A pair of gears in the side of a robot's wrist runs in a grease-filled room. This part closes it.
- Opening: two half circles of 56 mm radius, 102.5 mm apart, joined by straight sides. The machined rim round it goes out to 70 mm radius.
- Eight M5 holes in the rim, each 63 mm from the nearer centre: at 35° and 100° either side of the line that points away from the other centre.
- A nitrile gasket, 0.4 mm thick when squeezed, lies on the rim.
- Gear screws inside end 2 mm below the rim.
- Sealed to IP67, so it must stand a metre of water. It comes off for service.
- The wrist has to pass narrow openings, so it should stand out little.
- 3,000 a year.

Nothing here asks for more than a flat plate. I cut it by laser from 3.04 mm mild steel, to the same outline as the rim: 242.5 mm long and 140 mm wide, with round ends.

A metre of water presses with 0.01 MPa on a span of 112 mm. That gives about 0.5 × 0.01 × (112 / 3.04)² = 7 MPa and a bend of a few hundredths of a millimetre, so the cover never reaches the gear screws 2 mm below the rim. Its stiffness serves the gasket: the M5 screws are up to 81 mm apart, and the plate has to carry their pressure across that gap.

The eight holes are 5.5 mm, plain clearance, so the cover drops on without fitting. Tumbling takes off the burrs that would cut the gasket, and powder coating keeps rust away.

The part in CadQuery (millimetres):

```python
"""Gear cover."""

import math
import cadquery as cq


def polar(r, angle):
    return r * math.cos(math.radians(angle)), r * math.sin(math.radians(angle))


CLEARANCE = 5.5  # for M5
CROSS_OUT = 2.5 * 41  # between the centres of the two half circles
CASE_R = 70
LID_THICK = 3.04
LID_SCREWS = [(y + polar(63, a)[0], polar(63, a)[1])
              for y, turn in ((0, 180), (CROSS_OUT, 0))
              for a in (turn - 100, turn - 35, turn + 35, turn + 100)]

result = (
    cq.Workplane("XY")
    .moveTo(CROSS_OUT / 2, 0)
    .slot2D(CROSS_OUT + 2 * CASE_R, 2 * CASE_R)
    .pushPoints(LID_SCREWS)
    .circle(CLEARANCE / 2)
    .extrude(LID_THICK)
)
```
